At the lower end of a robot's tool shaft, customers bolt on grippers and press tools. The flange between them has to meet both of these faces, in millimetres from the shaft axis.

- Shaft end, above: 20 across, socket 10 wide and 4 deep, M6 thread on the axis above it, and a hole for a 3 mm pin at (0, −7.3).
- Tool, below: recess of 20 for a pilot; three M4 screws on a 30 circle at −90°, 30° and 150°; a 2.5 mm pin at (7.6, 0).
- Nothing may stand out into the tool's recess beyond the pilot.
- Load: 100 N upward, and 3.2 N m of turning torque at peak.
- Handled daily, indoors. 100 a year.

The flange centres on both faces: a 9.97 mm spigot, 3.5 mm high, enters the shaft, and a 20 mm pilot, 2.5 mm high, enters the tool. One M6 screw on the axis holds it. The counterbore is 6.2 mm deep, so the 6 mm head stays inside the pilot.

A single screw could slip, so a pressed 3 mm pin takes the torque: 3.2 / 0.0073 = 438 N, or 62 MPa in shear. A 2.5 mm hole in the pilot's end clocks the tool.

Only three screws need metal outside the pilot, so the plate is three lugs instead of a disc. They are 8 mm thick, taper from R10 to R5.5, and are blended at the roots. This keeps the turning inertia small. It is milled from 6061 from both sides, and black anodised because it is handled daily.

The model, in CadQuery:

```python
"""Tool flange."""

import math
import cadquery as cq

QUILL_D = 20
CLEAR = {2: 2.4, 3: 3.4, 4: 4.5, 5: 5.5, 6: 6.6}
LEAD_IN = 0.5
SLIP = 0.03
PRESS = 0.02
TOOL_T, TOOL_PILOT_H, LUGS, LUG_TURN, LUG_AT, LUG_HOLE = 8, 2.5, 3, -90, 15, 4.5
LUG_R, LUG_BLEND = (10, 5.5), 10  # a lug tapers from its root to its tip
TOOL_SPIGOT, TOOL_SPIGOT_H, TOOL_CBORE, TOOL_CBORE_H, TOOL_DOWEL_AT = 10, 3.5, 10.5, 6.2, (0, -7.3)
TOOL_KEY, TOOL_KEY_AT = (2.5, 5), (7.6, 0)  # H7 hole in the pilot's end, for the pin that clocks the tool


def polar(radius, angle, about=(0, 0)):
    return about[0] + radius * math.cos(math.radians(angle)), about[1] + radius * math.sin(math.radians(angle))


def circle_of(radius, count, start=0, about=(0, 0)):
    return [polar(radius, start + 360 * k / count, about) for k in range(count)]


LUG_HOLES, TOOL_TOP = circle_of(LUG_AT, LUGS, LUG_TURN), TOOL_PILOT_H + TOOL_T


def tool_flange_plan():
    """The lugs' tips, and the straight flanks that meet halfway between them."""
    big, small = LUG_R
    lean = math.degrees(math.acos((big - small) / LUG_AT))
    half = 180 / LUGS
    corner = big / math.cos(math.radians(lean - half))
    plan = cq.Workplane("XY", origin=(0, 0, TOOL_PILOT_H)).moveTo(*polar(corner, LUG_TURN - half))
    for k, tip in enumerate(LUG_HOLES):
        angle = LUG_TURN + 2 * half * k
        plan = (
            plan.lineTo(*polar(small, angle - lean, tip))
            .threePointArc(polar(small, angle, tip), polar(small, angle + lean, tip))
            .lineTo(*polar(corner, angle + half))
        )
    return plan.close()


base = cq.Workplane("XY")
top = cq.Workplane("XY", origin=(0, 0, TOOL_TOP))

pilot = base.circle(QUILL_D / 2).extrude(TOOL_PILOT_H)  # pilot for the tool
spigot = top.circle((TOOL_SPIGOT - SLIP) / 2).extrude(TOOL_SPIGOT_H).faces(">Z").edges().chamfer(LEAD_IN)

flange = (
    tool_flange_plan()
    .extrude(TOOL_T)
    .edges("|Z")
    .filter(lambda e: math.hypot(e.Center().x, e.Center().y) < LUG_AT)
    .fillet(LUG_BLEND)
    .union(pilot)
    .union(spigot)
)

result = (
    flange.copyWorkplane(top)
    .pushPoints(LUG_HOLES)
    .hole(LUG_HOLE)
    .copyWorkplane(cq.Workplane("XY", origin=(0, 0, TOOL_TOP + TOOL_SPIGOT_H)))
    .hole(CLEAR[6])
    .copyWorkplane(base)
    .circle(TOOL_CBORE / 2)
    .cutBlind(TOOL_CBORE_H)
    .copyWorkplane(top)
    .pushPoints([TOOL_DOWEL_AT])
    .hole(3 - PRESS, 4)
    .copyWorkplane(base)
    .pushPoints([TOOL_KEY_AT])
    .circle(TOOL_KEY[0] / 2)
    .cutBlind(TOOL_KEY[1])
)
```
